Two of these plates, 44 mm apart, form a trailing arm that carries a road wheel pair of a tracked robot.

All places are from the pivot, with x toward the wheel:

- Pivot: a flanged bush, 18 mm outside, 6 long under a 1 mm flange.
- Wheel hub: 34 mm seat, pressed in, at x 170.
- A stay between the plates takes the spring's leg; M6 screw at x 67.3.
- A fixed 14 mm peg, 51.9 mm from the pivot, stops the arm both ways. It stands 64.6° from the x axis at rest and 53.6° at full bump.
- The arm turns between fixed plates 58 mm apart.
- Track lugs pass 38 mm from the hub's centre.
- Load: 116 N m about the pivot at full bump, shared by two plates.
- Mud and water. 600 a year.

Room sets the thickness. Each side has 7 mm between the arm's 44 mm gap and the fixed plate, and the bush's flange takes one, so the plate is 6 mm. That also gives the bush its full length.

Strength is ample. At the stay's hole the wheel's load leaves 35 N m in each plate, on a section about 45 mm deep: some 17 MPa in 6061.

An arc slot, 14.6 mm wide, runs round the peg. Its ends are the rebound and bump stops, 11° apart, so the arm needs no separate buffers. A lobe leaves 6.7 mm of metal round the slot.

The ear round the hub has a 23 mm radius: 6 mm of wall for the press fit, and well clear of the lugs. A slot of 50 × 8 mm on the centreline, where bending is least, saves a little weight.

A laser cuts the outline and slots. The two seats are then bored in one set-up, because their distance and squareness align the wheel. Anodising follows.

The part in CadQuery (millimetres):

```python
"""Swing arm plate. The pivot is the origin and the wheel lies along x; the ends of the curved slot meet the peg at ride height and at full bump."""

from math import asin, atan2, cos, degrees, hypot, radians, sin
import cadquery as cq

CLEAR = {2.5: 2.9, 3: 3.4, 4: 4.5, 5: 5.5, 6: 6.6, 8: 9, 10: 11}
BAND = 12
CLEAT = 8
PLATE_T = 6
ROAD_D = 100
ROAD_Z = CLEAT + BAND + ROAD_D / 2
ARM_L, ARM_DROOP, ARM_BUMP = 170, 37, 11
PIVOT_Y, PIVOT_PITCH = -355, 162
FRONT_PIVOT_BACK = 32  # keeps the first pivot's spring clear of the track's lugs and the idler's hub
PIVOTS = [(PIVOT_Y + k * PIVOT_PITCH + FRONT_PIVOT_BACK * (k == 0), ROAD_Z + ARM_L * sin(radians(ARM_DROOP))) for k in range(4)]
ROAD_WHEELS = [(PIVOT_Y + k * PIVOT_PITCH + ARM_L * cos(radians(ARM_DROOP)), ROAD_Z) for k in range(4)]
LOW_ROLLER = (-294, 121)
HUB_D = 38
HUB_END = 34
EAR = 23
ROLLER_EAR = 21  # only the front arm has a roller
PIVOT_BUSH = (16, 18, 7, 24, 1)
ARM_HEAD, ARM_STAY_D, ARM_SLOT = 19, 12, (85, 135, 8)
ARM_HOLE_D, ARM_HOLES = 5, [(31, -5), (31, 5), (42, 0)]
PEG = (46, 24)
PEG_D = 14
PEG_PLAY = 0.3
LOBE = 7  # of the arm, round the slot that the peg stops it by
WIRE = 11
COIL_R = 24


def polar(r, angle, about=(0, 0)):
    return about[0] + r * cos(radians(angle)), about[1] + r * sin(radians(angle))


def span(a, b):
    return hypot(b[0] - a[0], b[1] - a[1])


def heading(a, b):
    return degrees(atan2(b[1] - a[1], b[0] - a[0]))


FRONT_ARM_L, FRONT_DROOP = span(PIVOTS[0], ROAD_WHEELS[0]), -heading(PIVOTS[0], ROAD_WHEELS[0])
FRONT_ROLLER_AT = polar(span(PIVOTS[0], LOW_ROLLER), heading(PIVOTS[0], LOW_ROLLER) + FRONT_DROOP)
SPRING_LEAD = heading(PIVOTS[0], LOW_ROLLER) + degrees(asin((COIL_R + WIRE / 2 + HUB_D / 2) / hypot(*FRONT_ROLLER_AT)))  # moving leg
ARM_STAY_AT = ((COIL_R + WIRE / 2 + ARM_STAY_D / 2) / sin(radians(SPRING_LEAD + ARM_DROOP)), 0)
PEG_R, PEG_ANGLE = hypot(*PEG), heading((0, 0), PEG)


def swing_arm_seats(front):
    return [(PIVOT_BUSH[1], [(0, 0)]), (HUB_END, [(FRONT_ARM_L, 0), FRONT_ROLLER_AT] if front else [(ARM_L, 0)])]


def discs(d, points):
    return cq.Workplane("XY", origin=(0, 0, -PLATE_T / 2)).pushPoints(points).circle(d / 2).extrude(PLATE_T)


def arc_slot(start, end, width):
    """A round-ended slot along the peg's path, as a solid."""
    r, middle = width / 2, (start + end) / 2
    inner, outer = PEG_R - r, PEG_R + r
    return (
        cq.Workplane("XY", origin=(0, 0, -PLATE_T / 2))
        .moveTo(*polar(outer, start))
        .threePointArc(polar(outer, middle), polar(outer, end))
        .threePointArc(polar(r, end + 90, polar(PEG_R, end)), polar(inner, end))
        .threePointArc(polar(inner, middle), polar(inner, start))
        .threePointArc(polar(r, start - 90, polar(PEG_R, start)), polar(outer, start))
        .close()
        .extrude(PLATE_T)
    )


front = False

length, rebound = (FRONT_ARM_L, PEG_ANGLE + FRONT_DROOP) if front else (ARM_L, PEG_ANGLE + ARM_DROOP)
bump, spare = rebound - ARM_BUMP, degrees(PEG_PLAY / PEG_R)
waist = (FRONT_ROLLER_AT[0], FRONT_ROLLER_AT[1] - ARM_HEAD) if front else (80, -EAR)
travel = (bump + spare, rebound - spare)

plate = (
    cq.Workplane("XY", origin=(0, 0, -PLATE_T / 2))
    .polyline([(0, -ARM_HEAD), waist, (length, -15), (length, 15), (80, 21), (42, 26), polar(PEG_R, bump - 10), polar(PEG_R, rebound + 12), (-8, 0)])
    .close()
    .extrude(PLATE_T)
    .union(discs(2 * ARM_HEAD, [(0, 0)]))
    .union(arc_slot(*travel, PEG_D + 2 * LOBE))
    .cut(arc_slot(*travel, PEG_D + 2 * PEG_PLAY))
    .union(discs(2 * EAR, [(length, 0)]))
)
if front:
    plate = plate.union(discs(2 * (ROLLER_EAR + 1), [FRONT_ROLLER_AT]))
else:
    arm_slot = (
        cq.Workplane("XY", origin=(0, 0, -PLATE_T / 2))
        .center((ARM_SLOT[0] + ARM_SLOT[1]) / 2, 0)
        .slot2D(ARM_SLOT[1] - ARM_SLOT[0], ARM_SLOT[2])
        .extrude(PLATE_T)
    )
    plate = plate.cut(arm_slot).cut(discs(CLEAR[6], [ARM_STAY_AT])).cut(discs(ARM_HOLE_D, ARM_HOLES))
for d, points in swing_arm_seats(front):
    plate = plate.cut(discs(d, points))

result = plate
```
